Dirty water enters a pool robot through a suction nozzle and must reach the filter basket above it without leaking into the clean side. One seal does this, and also holds the nozzle at the height the owner sets.

- Nozzle: about 107.8 x 22.8 mm with 4 mm corners, passing upright through the seal; slides 10 mm by hand and must stay put
- Below: a flat plastic land, 148.6 x 35.6 mm, with a 108.6 x 23.6 mm opening round the nozzle
- Above: the basket's flat floor, 4.3 mm over the land, open to 2.3 mm outside the nozzle; lifted out at every emptying
- Suction: up to 9 kPa
- Chlorinated water with sand
- Quantity: 40,000 a year

Two jobs, gripping a sliding nozzle and sealing under a loose basket, both call for something soft. Closed-cell EPDM foam stands pool water and does not soak it up. An adhesive back holds it on the land when the basket lifts away.

The shape is flat, so it is die cut from sheet. It measures 120 x 35 mm outside, just inside the land.

The 6 mm thickness is squeezed to 4.3 mm, or 28%, which takes up unevenness in both mouldings. Outside the basket's opening about 3.8 mm of width still seals.

The hole is 105.6 x 20.6 mm, about 1.1 mm tight on each side. I expect some 10 N of grip on the nozzle, to be confirmed by test with sand present.

The part in CadQuery (millimetres):

```python
"""Nozzle seal. Soft closed-cell foam: it grips the nozzle with about 10 N, and the basket squeezes it by 28% with about 15 N."""

import cadquery as cq

NOZZLE_L = 108
NOZZLE_W = 23
SEAL_T = 6
SEAL_RIM = 6
SEAL_GRIP = 1.2

opening = (
    cq.Workplane("XY")
    .rect(NOZZLE_L - 2 * SEAL_GRIP, NOZZLE_W - 2 * SEAL_GRIP)
    .extrude(SEAL_T)
    .edges("|Z")
    .fillet(4 - SEAL_GRIP)
)

result = (
    cq.Workplane("XY")
    .rect(NOZZLE_L + 2 * SEAL_RIM, NOZZLE_W + 2 * SEAL_RIM)
    .extrude(SEAL_T)
    .edges("|Z")
    .fillet(4 + SEAL_RIM)
    .cut(opening)
)
```
